A 3 mm rubber blade is held against a curved steel wall by a clamping piece on its rear side. That piece is what we need.

Origin: mid-width, on the floor; y points rearward. The blade's rear face is a cylinder of 740 mm radius about an upright axis at y = -406, and spans 546 mm. The wall ahead of the rubber ends at z = 20 below and at z = 60 above, under a plate. Five M4 screws come through wall and blade from the front at z = 42, each square to the curve; on the blade's front face they are spaced 117 mm along x from the middle. They are slackened from outside to change the blade, and nobody can reach a nut in here.

Behind lies another fixed strip, with its front face on a 520 mm radius about y = -160. The two curves close in on each other toward the ends. Air must pass between them. Constantly wet, with detergent. 300 a year.

With no access for nuts, the clamp must carry the threads itself. I make it a 4 mm stainless 304 strip, laser-cut, rolled to 740 mm inside radius, tapped M4 in five places and passivated. Four millimetres give almost six turns; 2 mm would give fewer than three.

The ends settle its length. At x = 245 the blade's rear face lies at y = 292.3 and the other strip at 298.7. My strip fills 4.2 of those 6.4 mm and leaves 2.2. At x = 258 the two strips would touch. So I stop at ±245, which is 9 mm past the outer screws, and let the last 28 mm of blade stand without a clamp.

It is 30 mm high, from z = 26 to 56. The lower edge stays 6 mm above the wall's, so the folding blade isn't pinched, and 4 mm stay free for air under the plate.

The model, in FreeCAD:

```python
"""Front strap."""

import math

import FreeCAD as App
import Part
from FreeCAD import Vector

FRONT_ARC = (-406, 737)
BLADE_H = 60
BLADE_T = 3
CARRIER_LOW = 20
STRAP_X = 245
STRAP_T = 4
BLADE_SCREW_Z = 42
BLADE_SCREW_X = (-234, -117, 0, 117, 234)


def sin(a):
    return math.sin(math.radians(a))


def cos(a):
    return math.cos(math.radians(a))


def ring(radius, angles, centre=(0, 0), z=0):
    return [Vector(centre[0] + radius * cos(a), centre[1] + radius * sin(a), z) for a in angles]


def bore(shape, d, points, way, depth):
    """Round holes from these points along that way."""
    return shape.cut([Part.makeCylinder(d / 2, depth, p, way) for p in points])


def radial(arc, r, z, xs=BLADE_SCREW_X):
    """Points on a circle round a blade's centre, each with its outward direction."""
    turns = [math.degrees(math.asin(x / arc[1])) for x in xs]
    return [(Vector(r * sin(a), arc[0] + r * cos(a), z), Vector(sin(a), cos(a), 0)) for a in turns]


arc = FRONT_ARC
start = BLADE_T
t = STRAP_T
half = STRAP_X
low = CARRIER_LOW + 6
high = BLADE_H - 4
hole = 4

r = arc[1] + start
turn = math.degrees(math.asin(half / (r + t)))
inner, outer = [ring(radius, (90 - turn, 90, 90 + turn), (0, arc[0]), low) for radius in (r, r + t)]
profile = Part.Wire([
    Part.Arc(*inner).toShape(),
    Part.LineSegment(inner[2], outer[2]).toShape(),
    Part.Arc(*reversed(outer)).toShape(),
    Part.LineSegment(outer[0], inner[0]).toShape(),
])
p = Part.Face(profile).extrude(Vector(0, 0, high - low))
for point, way in radial(arc, r - 1, BLADE_SCREW_Z):
    p = bore(p, hole, [point], way, t + 2)

result = p
Part.show(result)
```
